When a robot's forks slide under a fish tub, the tub's wall must land on something softer than the gripper's steel frame. That is your part: two per gripper, 800 a year.

Datum: the frame's front face and the gripper's centre, z up.
- The tub's plastic wall leans. It stands 22 from the frame at z = -100 and 16 at z = 80. Its rim, higher up, comes to 3 from the frame and should not touch it.
- On either side there is free space from 115 to 215 off the centre, and from z = -112 to 158.
- The frame is 30 thick, stainless, and may be drilled and tapped.

If a tub is tipped back, its 5,000 N rest on the two bumpers. They rub against the wall at every pick, are washed with salt water, and lie close to food. They must be quick to renew, and no metal may stand proud.

I want a plain block that anyone can saw and swap. Acetal strip suits it: it slides on the tub's plastic, takes up hardly any water, and is hard enough for the load.

The thickness follows from the gap. At 15 the block stops just under 1 short of the wall at its upper end, so the wall lands there before the rim has used its 3. Each block is 40 wide and 180 tall. A tipped tub puts 2,500 N on it, 0.35 MPa over the whole face. Even if only the top 20 bears, that is about 3 MPa.

Two M6 screws, 130 apart, hold it. Their counterbores are 13.5 across and 9 deep, so that head and washer lie 1.4 below the surface. Wear uses that up: renew a block once its face has lost 1, before the heads come through. The washer spreads the clamping over the 6 mm of plastic left beneath.

The part in build123d (millimetres):

```python
"""Bumper. The origin is the middle of its back, which lies on the frame; here y is up and z points at the tub. On the gripper that point sits 165 to either side of the centre and 10 below it."""

import math
from collections import namedtuple
from build123d import *

Holes = namedtuple("Holes", "side level points d depth thread pitch ream lean", defaults=(0, 0, False, Location()))
Seat = namedtuple("Seat", "side level d depth centre", defaults=((0, 0),))
CLEAR = {3: 3.4, 4: 4.5, 5: 5.5, 6: 6.6, 8: 9, 10: 11, 12: 13.5, 16: 17.5, 20: 22, 24: 25}
LEAD_IN = 1
SQUEEZE = 0.2  # of O-rings and flat rubber


def corners(u, v, centre=(0, 0)):
    return [(centre[0] + a * u, centre[1] + b * v) for a, b in ((1, 1), (-1, 1), (-1, -1), (1, -1))]


def clear(side, level, points, m, depth):
    return Holes(side, level, points, CLEAR[m], depth)


GROOVE_W = {2: 2.5, 3: 4, 4: 5}
BUMPER_T = 15
BUMPER_SIZE = (40, 180)
BUMPER_SCREWS = clear("+z", 6, [(0, -65), (0, 65)], 6, 6)


def spot(side, level, point=(0, 0)):
    u, v = point
    return Vector({"x": (level, u, v), "y": (u, level, v), "z": (u, v, level)}[side[-1]])


def way(side):
    return spot(side, -1 if side[0] == "-" else 1)


def facing(side, level, centre=(0, 0), turn=0):
    """A place on a face, with z out of it."""
    return Plane(spot(side, level, centre), x_dir=spot(side, 0, (1, 0)), z_dir=way(side)).location * Rot(0, 0, turn)


def outline_of(bends):
    """Joins arcs (start, middle, end) and plain corners by straight lines."""
    edges = []
    for bend, following in zip(bends, bends[1:] + bends[:1]):
        if len(bend) == 3:
            edges.append(Edge.make_three_point_arc(*bend))
        if (bend[-1] - following[0]).length > 1e-6:
            edges.append(Edge.make_line(bend[-1], following[0]))
    return Face(Wire(edges))


def rounded(points):
    """A polygon of (u, v) or (u, v, corner radius)."""
    bends = []
    for before, here, after in zip(points[-1:] + points[:-1], points, points[1:] + points[:1]):
        corner, radius = Vector(*here[:2]), here[2] if len(here) > 2 else 0
        if not radius:
            bends.append((corner,))
            continue
        a, b = ((Vector(*p[:2]) - corner).normalized() for p in (before, after))
        half = math.acos(a.dot(b)) / 2
        bends.append((corner + a * (radius / math.tan(half)), corner + (a + b).normalized() * (radius / math.sin(half) - radius), corner + b * (radius / math.tan(half))))
    return outline_of(bends)


def oblong(width, height, radius=0, centre=(0, 0)):
    return rounded([(*p, radius) for p in corners(width / 2, height / 2, centre)])


def disc(diameter, centre=(0, 0)):
    return Face(Wire.make_circle(diameter / 2, Plane((*centre, 0))))


CUT = Mode.SUBTRACT


def section(axis, level):
    return {"x": Plane.YZ.offset(level), "y": Plane.XZ.offset(-level), "z": Plane.XY.offset(level)}[axis]


def pad(axis, sketch, start, end, edge=0, mode=Mode.ADD):
    """Extrudes a sketch along an axis, with its rims rounded by edge."""
    with BuildPart() as feature:
        extrude(section(axis, min(start, end)) * sketch, amount=abs(end - start), dir=way("+" + axis))
        if edge:
            ends = feature.faces().filter_by(section(axis, 0))
            fillet(ends.edges(), edge)
    add(feature.part, mode=mode)


def spin(axis, profile, centre=(0, 0), mode=Mode.ADD):
    """Revolves a profile of (radius, place along the axis) or (radius, place, corner radius)."""
    with BuildPart() as feature:
        revolve(Plane.XZ * rounded(profile), Axis.Z)
    add(facing("+" + axis, 0, centre) * feature.part, mode=mode)


def tap_drill(holes):
    return round(holes.d - holes.pitch, 1)


def places(holes, lift=0):
    return [holes.lean * facing(holes.side, holes.level, p) * Pos(0, 0, lift) for p in holes.points]


def drill(*patterns):
    """Drilled, tapped and reamed holes, each with the drill's point."""
    tools = []
    for holes in patterns:
        r = tap_drill(holes) / 2 if holes.depth > holes.thread else holes.d / 2
        thread = [(holes.d / 2, -holes.thread), (r, -holes.thread)] if 0 < holes.thread < holes.depth else []
        with BuildPart() as tool:
            spin("z", [(0, 0), (holes.d / 2, 0), *thread, (r, -holes.depth), (0, -holes.depth - 0.6 * r)])
        tools += [place * tool.part for place in places(holes)]
    add(tools, mode=CUT)


def bore(*seats):
    """Bored seats and spot faces; a seat has its lead-in."""
    tools = []
    for seat in seats:
        r = seat.d / 2
        mouth = [(r + LEAD_IN, 0), (r, -LEAD_IN)] if seat.depth > 3 else [(r, 0)]
        with BuildPart() as tool:
            spin("z", [(0, 0), *mouth, (r, -seat.depth), (0, -seat.depth)])
        tools.append(facing(seat.side, seat.level, seat.centre) * tool.part)
    add(tools, mode=CUT)


def groove(*grooves):
    for g in grooves:
        with Locations(facing(g.side, g.level)):
            pad("z", disc(g.bore + 2 * GROOVE_W[g.cord]) - disc(g.bore), 0, (SQUEEZE - 1) * g.cord, mode=CUT)


def plate(axis, sketch, start, thickness, holes=()):
    with BuildPart() as piece:
        pad(axis, sketch, start, start + thickness)
        if holes:
            drill(*holes)
    return piece.part


BUMPER_SINKS = [Seat("+z", BUMPER_T, 13.5, BUMPER_T - BUMPER_SCREWS.level, p) for p in BUMPER_SCREWS.points]
casting = plate("z", oblong(*BUMPER_SIZE), 0, BUMPER_T)
seats = BUMPER_SINKS
holes = [BUMPER_SCREWS]
grooves = ()

with BuildPart() as piece:
    add(casting)
    bore(*seats)
    groove(*grooves)
    drill(*holes)

result = piece.part
```
